Please design the centre iron of a flat holding magnet: the leg that carries the coil, and the yoke behind it. We need 20,000 a year.

Distances run from the plane where a steel lever meets the magnet.
- The leg's end stays 0.1 mm behind that plane.
- The yoke ends at 49.8 mm, in a rail slot 10 mm thick.
- Two outer plates lie flat on the yoke's sides, 24.2 mm apart. A 3 mm rivet through all three sits at 45.3 mm, at mid-thickness.
- Coil and insulation take 3.2 mm all round the leg. Together they may be 9.6 mm thick and 22 mm wide.
- The nearest live terminal edge is at 40.2 mm; leave at least 0.8 mm of plastic before the yoke.

The leg carries 44 µWb at no more than 1.2 T, and the lever pulls on it with 17 N. The air is damp, and plastic will be moulded round the iron.

The leg needs at least 44/1.2 = 37 mm² in a space that is wide but thin. I make it 15 x 3 mm: 45 mm² and 0.98 T. With 3.2 mm of coil all round it measures 21.4 x 9.4 mm, inside the room given.

The yoke is 24.2 mm wide, 10 mm thick and 8.5 mm long. It starts at 41.3 mm, 1.1 mm from the terminal. Its thickness over the zinc is held between 9.9 and 10 mm, so that it enters the rail's slot.

Leg and yoke are one piece, so the flux crosses no joint between them. Milled from bar, most of the metal would become chips, so at 20,000 a year the core is pressed from iron powder and sintered. Pressing across the thickness gives two plain levels, both centred on mid-thickness, with no undercut. The rivet hole runs across the pressing direction and is drilled afterwards, at 3.1 mm. Resin seals the pores before zinc plating against the damp. Grinding the leg's end to its 0.1 mm takes the zinc off there, so light rust on that face remains a risk. The yoke's rear corners have a 0.5 mm radius.

CAD program (CadQuery, mm):

```python
"""Core. Sintered yoke with the centre leg, drawn as ground; a stock above 0 lengthens the pole for grinding.

x = 0 lies 0.8 mm behind the plane where the lever meets the magnet; z = 0 is at mid-thickness.
"""

import cadquery as cq

body_l = 43
pole_out, tail_out = 0.8, 6
pole_x, tail_x = -pole_out, body_l + tail_out
core_w = 24.2
iron_t = 10
iron_r = 0.5
leg_w = 15
air_gap = 0.1  # the centre pole is ground back, so that remanence can't keep the lever
leg_t, yoke_x = 3, 40.5  # centre leg's thickness, inner face of the yoke
rivet_x = 44.5
rivet_hole = 3.1
FROM_X = (False, True, True)
stock = 0

yoke = (
    cq.Workplane("XY", origin=(yoke_x, 0, 0))
    .box(tail_x - yoke_x, core_w, iron_t, centered=FROM_X)
    .edges("|Z and >X")
    .fillet(iron_r)
)
leg = cq.Workplane("XY", origin=(pole_x + air_gap - stock, 0, 0)).box(
    yoke_x - pole_x - air_gap + stock, leg_w, leg_t, centered=FROM_X
)
core = (
    yoke.union(leg)
    .faces(">Y")
    .workplane(origin=(rivet_x, core_w / 2, 0))
    .hole(rivet_hole)
)

result = core
```
